- This plate carries a flat motor and one end of four gear arbors inside a finger joint of a robotic hand.
- Datum: joint axis; x along the finger, z along the axis.
- Space: z 2.85 to 4.15, between four posts below and the case's floor above. The case's room is 16.3 wide and runs from x 5.2 to x 25.4 with 1.5 corners. A ball bearing, 15 across on the datum axis, fills the same height.
- Motor on the upper face at (17.01, -0.22), with a 3.48 pilot. Its lead goes down at (23.9, -4.1).
- Steel journals: 1.97 across at (15.69, 4.39), (20.60, 0.95) and (16.29, -3.22); 2.97 across at (9.60, -0.17). All end at z 4.0 with a 0.2 chamfer.
- Two M1.6 screws pass at (6.6, ±6.85).
- Load: about 190 N on the large journal for 3 s, a fifth of it continuously.
- Quantity: 2,000 a year. Greased, closed case.

Four arbors need bearings in 1.3 mm of height. Separate bushes would take room between the axes, so the plate itself is the bearing: phosphor bronze, milled, with reamed 2.0 and 3.0 mm holes.

The large journal is loaded over about 0.95 mm once its chamfer is taken off: 190 / (3 × 0.95) = 67 MPa for 3 s, and about 13 MPa continuously.

Gear centres depend on where the plate sits. Its outline is therefore only 0.03 mm inside the case's room on each side, and locates it without dowels. The motor centres in a 3.5 hole bored with the others.

The front edge is cut out to a radius of 7.55, which clears the ball bearing by 0.05. The screw holes are 1.7. A 2.2 mm notch, open at the back edge, lets the motor's lead be laid in sideways instead of threaded.

The model, in build123d:

```python
"""Motor plate."""

import math
from build123d import *

SMALL = 1.6  # the screw of the fingers
ROOM, ROOM_END, ROOM_R, REGISTER = 8.15, 25.4, 1.5, 0.03  # half width, end and corners of the gear room; play of the plates in it
PLATE_X, PLATE_Z, PLATE_T = 5.2, 2.85, 1.3  # motor plate: front edge, underside, thickness
CASE_SCREWS = [(6.6, 6.85), (6.6, -6.85)]
MOTOR_PILOT = 3.5
LEAD_AT = (ROOM_END - ROOM_R, -4.1)
LEAD_NOTCH = 2.2
BEARING = (10, 15, 3)
STAGES = [(0.3, 9, 23, -74), (0.3, 10, 30, 145), (0.3, 10, 30, 44), (0.3, 10, 39, -24.5), (0.4, 10, 38, -1)]  # 340.9 to 1
JOURNAL = {0.3: 2, 0.4: 3}
UP = (Align.CENTER, Align.CENTER, Align.MIN)


def polar(r, degrees, about=(0, 0)):
    return about[0] + r * math.cos(math.radians(degrees)), about[1] + r * math.sin(math.radians(degrees))


GEAR_AT = [(0, 0)]  # axes of the motor, the four arbors and the output
for stage in reversed(STAGES):
    GEAR_AT.insert(0, polar(stage[0] * (stage[1] + stage[2]) / 2, stage[3], GEAR_AT[0]))
MOTOR_AT, ARBOR_AT = GEAR_AT[0], GEAR_AT[1:-1]
MOTOR_Z = PLATE_Z + PLATE_T


def level(z):
    return Plane.XY.offset(z)


def patch(x, y, radius=0, mode=Mode.ADD):
    with Locations((sum(x) / 2, sum(y) / 2)):
        size = abs(x[1] - x[0]), abs(y[1] - y[0])
        RectangleRounded(*size, radius, mode=mode) if radius else Rectangle(*size, mode=mode)


def rod(d, z0, z1, at=(0, 0), mode=Mode.ADD):
    with Locations((*at, min(z0, z1))):
        Cylinder(d / 2, abs(z1 - z0), align=UP, mode=mode)


def near(vertices, *points):
    return [min(vertices, key=lambda v: math.dist((v.X, v.Y), p)) for p in points]


def plate_outline(play):
    with BuildSketch() as outline:
        patch((PLATE_X + play, ROOM_END - play), (play - ROOM, ROOM - play), ROOM_R - play)
    return outline.sketch


def lead_notch():
    with BuildSketch() as notch:
        SlotCenterPoint((ROOM_END, LEAD_AT[1]), LEAD_AT, LEAD_NOTCH)
    return notch.sketch


def plate_holes(low, high):
    for at, (module, *_) in zip(ARBOR_AT, STAGES[1:]):
        rod(JOURNAL[module], low, high, at, Mode.SUBTRACT)
    for at in CASE_SCREWS:
        rod(SMALL + 0.1, low, high, at, Mode.SUBTRACT)
    extrude(level(low) * lead_notch(), high - low, mode=Mode.SUBTRACT)


with BuildPart() as plate:
    with BuildSketch(level(PLATE_Z)) as outline:
        add(plate_outline(REGISTER))
        Circle(BEARING[1] / 2 + 0.05, mode=Mode.SUBTRACT)
        fillet(near(outline.vertices(), (PLATE_X, ROOM / 2), (PLATE_X, -ROOM / 2)), 0.3)
    extrude(amount=PLATE_T)
    plate_holes(PLATE_Z, MOTOR_Z)
    rod(MOTOR_PILOT, PLATE_Z, MOTOR_Z, MOTOR_AT, Mode.SUBTRACT)

result = plate.part
```
